A small plug that hides a screw on the outside of a laboratory machine.

- It closes a round pocket in an ABS cover: 6 mm deep, 9.0 mm across at the mouth and 8.88 mm at the floor.
- On the pocket's floor sits an M3 pan head, 5.6 mm across and 2.4 mm high.
- Its face should be level with the cover.
- It is pushed in by thumb, stays in when the machine is carried or wiped, and is prised out for service, then used again.
- Room temperature, splashes of water and glycol.
- Four per machine, 8,000 a year.

The pocket narrows toward its floor by only 0.12 mm, so a hard plug would either rattle or need close tolerances. A moulded TPE plug takes up the difference by squeezing, doesn't mark the ABS, and can be used again.

It is a cup, open toward the screw. Its hollow is at least 6.4 mm across and 4.8 mm deep, which clears the 5.6 × 2.4 mm head.

A barb runs round the skirt, 2 to 3 mm from the open end. At 9.36 mm across it is about 0.2 mm larger than the pocket on every side, and this squeeze holds the plug. The hollow behind lets the skirt give way. Below the barb the skirt tapers to 8.2 mm, so it finds the hole by itself.

Above the barb the body widens from 8.9 to 9 mm, which fills the pocket's mouth. The plug is 6 mm long, as deep as the pocket, so its face ends level. A 0.4 mm chamfer runs round that face.

CAD program (CadQuery, mm):

```python
"""Cap plug."""

import cadquery as cq

HALF_W = 109
FRAME_X = 105
CAP_H = 12
CAP_SEAT = 2
PLUG_D, PLUG_H, PLUG_TAPER, PLUG_BARB = 9, CAP_H - (HALF_W - FRAME_X) - CAP_SEAT, 0.06, 0.18

r = PLUG_D / 2
barb = [(r - 0.4, 0), (r + PLUG_BARB, 2), (r + PLUG_BARB, 3), (r - PLUG_TAPER, 3.3)]  # squeezed in the cap
plug = (
    cq.Workplane("XZ")
    .polyline([
        (3.3, 0), *barb, (r, PLUG_H - 0.4), (r - 0.4, PLUG_H),
        (0, PLUG_H), (0, PLUG_H - 1.2), (3.2, PLUG_H - 1.2),
    ])
    .close()
    .revolve(360, (0, 0, 0), (0, 1, 0))
    .edges("%CIRCLE")
    .edges(cq.selectors.RadiusNthSelector(0))
    .fillet(0.5)
)

result = plug
```
